The hydraulics of our cart should be piped on the bench and lowered into the body as one pack. We need the base that they stand on, 12 a year.

Datum is the centre of the well, x across and y along, in mm. Two floor rails, 48 wide and 20 high, run lengthwise at x = ±398, with M12 threads at y = ±400. The pack goes in through an opening of 890 (x) by 1,180 above, and then down between the well's side webs, which stand 860 apart.

It carries, with M8 screws through the feet:
- tank, 280 × 520, holes 306 × 320 apart
- pump motor, 330 long in y, holes 230 × 140 apart; the pump stands out 190 from its −y end
- valve manifold, 440 × 130, holes 466 × 90 apart; valves stand out 95 on one long side and 56 on the other

Together they weigh about 150 kg. Valve wiring comes from the −y side. Expect spilt oil.

This base has two jobs: to hold three heavy items in line for their hoses, and to pass through the opening with them.

I use a flat 8 mm plate of S235, 840 × 1,000 mm, laser cut. It has 25 mm to spare on each side of the opening, but only 10 mm between the webs below, and rests on both rails. With 150 kg spread over the 748 mm between the rails it sags about 0.9 mm, so it needs no ribs. Its thickness also gives the twelve M8 threads one diameter of grip, so everything is screwed down from above.

The tank is centred on (−190, 170) and the pump motor on (180, 280), so tank and pump stand side by side and the suction hose is short. The manifold lies across the −y end, at y = −330, nearest the valve wiring. Its longest valves end 10 mm inside the plate's edge.

Four 13.5 mm holes meet the rails' threads. Paint withstands the oil.

Pack and plate weigh about 200 kg together, and the holes over the rails can't lift them: nuts under those would keep the plate off its rails. So there are four more 13.5 mm holes, at x = ±340 and y = ±465, each with an M12 nut welded underneath for an eye bolt. Nut and bolt end take 13 of the 20 mm of room that the rails leave there. Hung by these four, the plate bends about 3 mm and springs back. The slings must hang upright from a spreader, to stay clear of the tank.

CAD program (FreeCAD, mm):

```python
"""Power pack base."""

import math

import FreeCAD as App
import Part
from FreeCAD import Vector

PACK_BASE = (840, 1000, 8)
FLOOR_RAIL_SCREWS = (796, 800)
TANK_AT = (-190, 170)
TANK_SCREWS = (306, 320)
PUMP_AT = (180, 280)
PUMP_SCREWS = (230, 140)
MANIFOLD_AT = (0, -330)
MANIFOLD_SCREWS = (466, 90)
PACK_EYES, EYE_NUT = (680, 930), (18, 10.8)  # M12 eye bolts to lift the pack by; their nuts' width across flats, and height
CLEAR = {3: 3.4, 4: 4.5, 5: 5.5, 6: 6.6, 8: 9, 10: 11, 12: 13.5, 16: 17.5, 20: 22}


def corners(size, at=(0, 0)):
    return [(at[0] + sx * size[0] / 2, at[1] + sy * size[1] / 2) for sx, sy in ((-1, -1), (1, -1), (1, 1), (-1, 1))]


def round_holes(points, d):
    return [Part.makeCylinder(d / 2, PACK_BASE[2] + EYE_NUT[1] + 2, Vector(x, y, -EYE_NUT[1] - 1)) for x, y in points]


def hex_nut(x, y):
    r = EYE_NUT[0] / 2 / math.cos(math.pi / 6)
    points = [Vector(x + r * math.cos(i * math.pi / 3), y + r * math.sin(i * math.pi / 3), 0) for i in range(6)]
    return Part.Face(Part.makePolygon(points + points[:1])).extrude(Vector(0, 0, -EYE_NUT[1]))


PACK_SCREWS = {"tank": corners(TANK_SCREWS, TANK_AT), "motor": corners(PUMP_SCREWS, PUMP_AT), "manifold": corners(MANIFOLD_SCREWS, MANIFOLD_AT)}

base = Part.makeBox(*PACK_BASE, Vector(-PACK_BASE[0] / 2, -PACK_BASE[1] / 2, 0))
base = base.makeFillet(10, [e for e in base.Edges if e.BoundBox.ZLength > PACK_BASE[2] / 2])
base = base.cut(round_holes(corners(FLOOR_RAIL_SCREWS) + corners(PACK_EYES), CLEAR[12]))
base = base.cut(round_holes(sum(PACK_SCREWS.values(), []), 8))

# the nuts, welded underneath
nuts = [hex_nut(x, y).cut(round_holes([(x, y)], 12)) for x, y in corners(PACK_EYES)]
base = base.fuse(nuts).removeSplitter()

result = base
Part.show(result)
```
